A mower's cutting deck is pushed along by two arms. Each arm's end sits between two upright plates on the deck, joined by a pin. Design that plate.

Datum: the pin's axis.
- Pin: 12 mm, level, across the direction of travel. It holds 26.9 mm between head and clip, for the arm and both plates.
- Arm: 8 mm thick, end radius 20 mm, swings up to 10° either way. It needs at least 1 mm of play on each side.
- A web between the arms begins 40 mm behind the pin, at its height.
- Deck: 3 mm steel sheet, top face 51 mm below the pin. Welding is possible.
- If the deck's corner hits a post, each plate takes 3.4 kN fore and aft. On a side slope it takes 130 N sideways.
- 800 a year; wet grass.

The pin leaves (26.9 - 8) / 2 = 9.45 mm for each plate and its play. I use 8 mm of S235, which gives 1.25 mm beside the arm and 0.2 mm at the pin's ends.

The blow acts 51 mm above the deck: 3,400 × 51 = 173 Nm. A foot 90 mm long has 8 × 90² / 6 = 10,800 mm³, so it bears only 16 MPa. The length is there for the deck, whose 3 mm sheet needs the load spread along a long weld.

The plate can't keep that length up to the pin, because the arms' web begins 40 mm behind it. So it tapers to 22 mm on either side of the pin and ends in a rounded head, with 10.9 mm of steel above the hole.

The outline is laser-cut and the 12.3 mm hole drilled. Its bearing pressure is 3,400 / (12 × 8) = 35 MPa.

The model, in build123d:

```python
"""Deck lug."""

import math
from build123d import *

ARM_T = 8
PIN_D = 12
PIN_HOLE = PIN_D + 0.3
DRAG_Z = 292
DECK_TOP = 241


def outline(plane, points):
    """A face through corners (u, v), or (u, v, radius) where the corner is round."""
    corners, edges, runs = [Vector(p[0], p[1]) for p in points], [], []
    for k, corner in enumerate(corners):
        a, b = (corners[k - 1] - corner).normalized(), (corners[(k + 1) % len(corners)] - corner).normalized()
        r, half = points[k][2] if len(points[k]) > 2 else 0, math.radians(a.get_angle(b)) / 2
        runs.append([corner + a * (r / math.tan(half)), corner + (a + b).normalized() * (r / math.sin(half) - r), corner + b * (r / math.tan(half))] if r else [corner])
    for run, following in zip(runs, runs[1:] + runs[:1]):
        edges += [Edge.make_three_point_arc(*run)] if len(run) > 1 else []
        edges += [Edge.make_line(run[-1], following[0])] if (run[-1] - following[0]).length > 1e-6 else []
    return Face(Wire(edges)).moved(Location(plane))


def prism(plane, points, start, end):
    return Solid.extrude(outline(plane.offset(start), points), plane.z_dir * (end - start))


foot = DECK_TOP - DRAG_Z
with BuildPart() as lug:
    add(prism(Plane.XZ, [(-45, foot), (45, foot), (14, 17, 14), (-14, 17, 14)], -ARM_T / 2, ARM_T / 2))
    with Locations(Plane.XZ):
        Hole(PIN_HOLE / 2)

result = lug.part
```
